On the roof of a teaching robot we need a housing for the camera's pan servo and a distance sensor that looks forward. Datum: pan axis and roof top; y to the rear.

- Roof: M3 screws from below at x ±17, y -19.5 and 41.5.
- Servo: shaft up on the pan axis, case 20 mm wide from y -10 to 30, 27.5 mm deep below its lugs. M3 lug holes at x ±5, y -14.5 and 34.5, with nuts below that are tightened from underneath. A 5 mm wide lead sleeve stands 1.5 mm out of the front end.
- Sensor: two 16 mm cans 26 mm apart, board 45 × 20.4 mm, M2 holes at 41 × 16.4 mm.
- The camera's USB plug, 7.6 × 15 mm, must pass down beside the fitted servo, over a 9 mm wide, round-ended roof slot at x -16, y -0.5 to 28.5.

The servo stalls at 1.96 N m. Build quantity: 1,000 a year.

A bridge of sheet suits this: the servo hangs in the top, the sensor looks through the front, and the open sides let hands and leads in. It is 1.5 mm 5052, laser-cut and bent, 52 mm wide to cover the 45 mm sensor board.

The top lies 34.5 mm above the roof, so the servo's case ends 7 mm above it. The upright front is 28 mm high and takes the 20.4 mm board.

The servo drops into a 20.6 × 40.8 mm opening with a notch for its lead sleeve. On its right the opening leaves 9.5 mm beside the servo over 22 mm of length, so the USB plug passes on edge.

The feet turn inward, with M3 clinch nuts for the screws from below. Each foot has a 22 mm wide notch, so that a nut driver reaches the servo's nuts.

At stall, four foot screws about 35 mm from their centre take 1.96 / (4 × 0.035) = 14 N each.

The part in FreeCAD (millimetres):

```python
"""Turret. The pan axis stands at x = 0, y = 44, and the roof's top lies at z = 175."""

import FreeCAD as App
import Part
from FreeCAD import Vector
from math import atan2, cos, degrees, radians, sin, tan

SIDES = (1, -1)  # left, right
COVER_T = 1.5
M2_FREE = 2.4
M3_FREE = 3.4
CLINCH_HOLE = 4.2
HOOD_TOP = 173.5
ROOF_Z, TURRET_HALF, TURRET_TOP, TURRET_FOOT_X, TURRET_FOOT_Y = HOOD_TOP + COVER_T, 26, 209.5, 17, (24.5, 85.5)
TURRET = [(29.5, ROOF_Z), (13, ROOF_Z), (13, 203), (26, TURRET_TOP), (85, TURRET_TOP), (95, 203), (95, ROOF_Z), (80.5, ROOF_Z)]
TURRET_WAY = (9.5, 44, 66)  # width beside the pan servo, front and rear end
SONAR_Z = 190
SONAR_CAN_D = 16
SONAR_CAN_X = 13
SONAR_SCREWS = [(s * 20.5, k * 8.2) for s in SIDES for k in SIDES]
SERVO_L = 40
SERVO_W = 20
SERVO_SHAFT = 10
SERVO_LUGS = [(SERVO_L / 2 - SERVO_SHAFT + s * 24.5, k * 5) for s in SIDES for k in SIDES]
PAN_Y = 44
Y, Z = Vector(0, 1, 0), Vector(0, 0, 1)


def polar(r, angle, centre=(0, 0)):
    return centre[0] + r * cos(radians(angle)), centre[1] + r * sin(radians(angle))


def heading(a, b):
    return degrees(atan2(b[1] - a[1], b[0] - a[0]))


def outline(corners):
    """A polygon of (point, radius) corners; radius 0 leaves a corner sharp."""
    bends = []
    for i, (point, r) in enumerate(corners):
        if not r:
            bends.append((point,))
            continue
        back = (corners[i - 1][0] - point).normalize()
        ahead = (corners[(i + 1) % len(corners)][0] - point).normalize()
        half_angle = back.getAngle(ahead) / 2
        reach = r / tan(half_angle)
        middle = point + (back + ahead).normalize() * (r / sin(half_angle) - r)
        bends.append((point + back * reach, middle, point + ahead * reach))
    edges = []
    for bend, following in zip(bends, bends[1:] + bends[:1]):
        if len(bend) == 3:
            edges.append(Part.Arc(*bend).toShape())
        edges.append(Part.LineSegment(bend[-1], following[0]).toShape())
    return Part.Face(Part.Wire(edges))


def strip(x, points, t):
    """The section of a bent sheet at x: (y, z) points run along its outer face, and the metal lies t to their left."""
    ways = [heading(a, b) for a, b in zip(points, points[1:])]
    near, far = [], []
    for point, before, after in zip(points, ways[:1] + ways, ways + ways[-1:]):
        turn = (after - before + 180) % 360 - 180
        bend = abs(t) if abs(turn) > 1e-6 else 0
        near.append((Vector(x, *point), 2 * bend))
        far.append((Vector(x, *polar(t / cos(radians(turn / 2)), before + turn / 2 + 90, point)), bend))
    return outline(near + far[::-1])


def through(face, normal):
    """A cutter that reaches one sheet thickness to each side of the face."""
    return face.translated(normal * -COVER_T).extrude(normal * (2 * COVER_T))


def box(z, x0, y0, x1, y1, radius=0):
    corners = [(x0, y0), (x1, y0), (x1, y1), (x0, y1)]
    return through(outline([(Vector(x, y, z), radius) for x, y in corners]), Z)


def hole(point, d, normal):
    return Part.makeCylinder(d / 2, 2 * COVER_T, point - normal * COVER_T, normal)


def slot(a, b, w, normal):
    """A round-ended slot between two centres."""
    along = (b - a).normalize() * (w / 2)
    across = along.cross(normal)
    edges = [
        Part.LineSegment(a + across, b + across).toShape(),
        Part.Arc(b + across, b + along, b - across).toShape(),
        Part.LineSegment(b - across, a - across).toShape(),
        Part.Arc(a - across, a - along, a + across).toShape(),
    ]
    return through(Part.Face(Part.Wire(edges)), normal)


PAN_SCREWS = [(v, PAN_Y + u) for u, v in SERVO_LUGS]

face_y, rear_y = TURRET[1][0], TURRET[-2][0]
half, y0, y1 = SERVO_W / 2 + 0.3, PAN_Y - SERVO_SHAFT - 0.4, PAN_Y - SERVO_SHAFT + SERVO_L + 0.4
turret = strip(-TURRET_HALF, TURRET, -COVER_T).extrude(Vector(2 * TURRET_HALF, 0, 0))

cuts = [
    box(TURRET_TOP, -half, y0, half, y1),
    box(TURRET_TOP, -SERVO_W / 2 - TURRET_WAY[0], TURRET_WAY[1], 0, TURRET_WAY[2], 2),  # cable way
    box(TURRET_TOP, -2.8, y0 - 1.4, 2.8, y1),  # way for the lead's sleeve
]
cuts += [hole(Vector(x, y, TURRET_TOP), M3_FREE, Z) for x, y in PAN_SCREWS]
cuts += [hole(Vector(s * SONAR_CAN_X, face_y, SONAR_Z), SONAR_CAN_D + 0.4, Y) for s in SIDES]
cuts += [hole(Vector(x, face_y, SONAR_Z + z), M2_FREE, Y) for x, z in SONAR_SCREWS]

tilt = radians(heading(*TURRET[2:4]))
foot, uphill = Vector(0, *TURRET[2]), Vector(0, cos(tilt), sin(tilt))
cuts.append(slot(foot + uphill * 6.2, foot + uphill * 9.2, 2, Vector(0, -sin(tilt), cos(tilt))))
cuts.append(slot(Vector(0, rear_y, 185), Vector(0, rear_y, 195.5), 3, Y))

cuts += [hole(Vector(s * TURRET_FOOT_X, y, ROOF_Z), CLINCH_HOLE, Z) for s in SIDES for y in TURRET_FOOT_Y]
cuts.append(box(ROOF_Z, -11, PAN_SCREWS[-1][1] - 6, 11, PAN_SCREWS[0][1] + 6, 2))  # room for a nut driver

for cutter in cuts:
    turret = turret.cut(cutter)

result = turret.removeSplitter()
Part.show(result)
```
